We need 800 rods a year, four to a machine, to guide a belt tensioner's sliding block. Take the top of the base plate as zero.

The base is 11 mm thick with an M8 thread. A cap plate, 10 mm thick with an 8.2 mm hole, has its underside at 228 mm and is held on the rod by an M8 lock nut 9.2 mm high. The block runs on dry bushes of 10 mm bore, between 102 and 187 mm; a coil spring of 11 mm inside diameter sits on the rod above it. In a jam, with the block at the top, two bushes push the rod in opposite directions with 740 N each, at 144.5 and 179.5 mm. The rod has to be tightened and removed with a spanner. Damp surroundings, no grease.

Dry bushes want a smooth, rust-free face, so the rod is 304 bright bar with turned ends and a ground running face of 9.96 mm.

With the ends taken as hinged, the jam bends it by 740 × 35 / 228 × 144.5 = 16.4 N·m. The section has 97 mm³, which gives 169 MPa. An 8 mm rod would see about 325 MPa, above the yield of soft 304.

Two shoulders 228 mm apart set the cap's height. The lower M8 stud is 10.5 mm long and stays inside the 11 mm base. The upper one is 22 mm, enough for cap and nut. Both have a thread relief, so the shoulders seat fully. Only 22 mm² of shoulder bears under the cap, so the nut gets just 4 N·m.

The spanner flats, 8 mm across, lie at 214 to 222 mm, beyond the bushes' reach and within the rod's diameter, so the spring passes over them.

The part in build123d (millimetres):

```python
"""Guide rod."""

from build123d import *

UPRIGHT_L = 228
ROD_D = 9.96
ROD_THREAD = 8
ROD_FOOT, ROD_HEAD = 10.5, 22  # threaded ends
ROD_EDGE = 0.1
RELIEF_D, RELIEF_W = 6.2, 2  # M8 thread relief
ROD_FLATS, ROD_FLATS_Z, ROD_FLATS_W = 8, 218, 8  # spanner flats
SIDES = (-1, 1)


def half_section(points):
    """The sketch of a turned shape, from (radius, z) corners."""
    with BuildSketch(Plane.XZ) as half:
        with BuildLine():
            Polyline(*points, close=True)
        make_face()
    return half.sketch


def stud(shoulder, way, length):
    """Corners of an M8 stud, from its tip to its shoulder."""
    r, neck, tip = ROD_THREAD / 2, RELIEF_D / 2, shoulder + way * length
    return [(0, tip), (r - 1, tip), (r, tip - way), (r, shoulder + way * RELIEF_W), (neck, shoulder + way * RELIEF_W), (neck, shoulder)]


r = ROD_D / 2
with BuildPart() as rod:
    revolve(half_section([*stud(0, -1, ROD_FOOT), (r - ROD_EDGE, 0), (r, ROD_EDGE), (r, UPRIGHT_L - ROD_EDGE), (r - ROD_EDGE, UPRIGHT_L),
                          *reversed(stud(UPRIGHT_L, 1, ROD_HEAD))]), Axis.Z)
    with Locations([(0, side * (ROD_FLATS + ROD_D) / 2, ROD_FLATS_Z) for side in SIDES]):
        Box(ROD_D, ROD_D, ROD_FLATS_W, mode=Mode.SUBTRACT)

result = rod.part
```
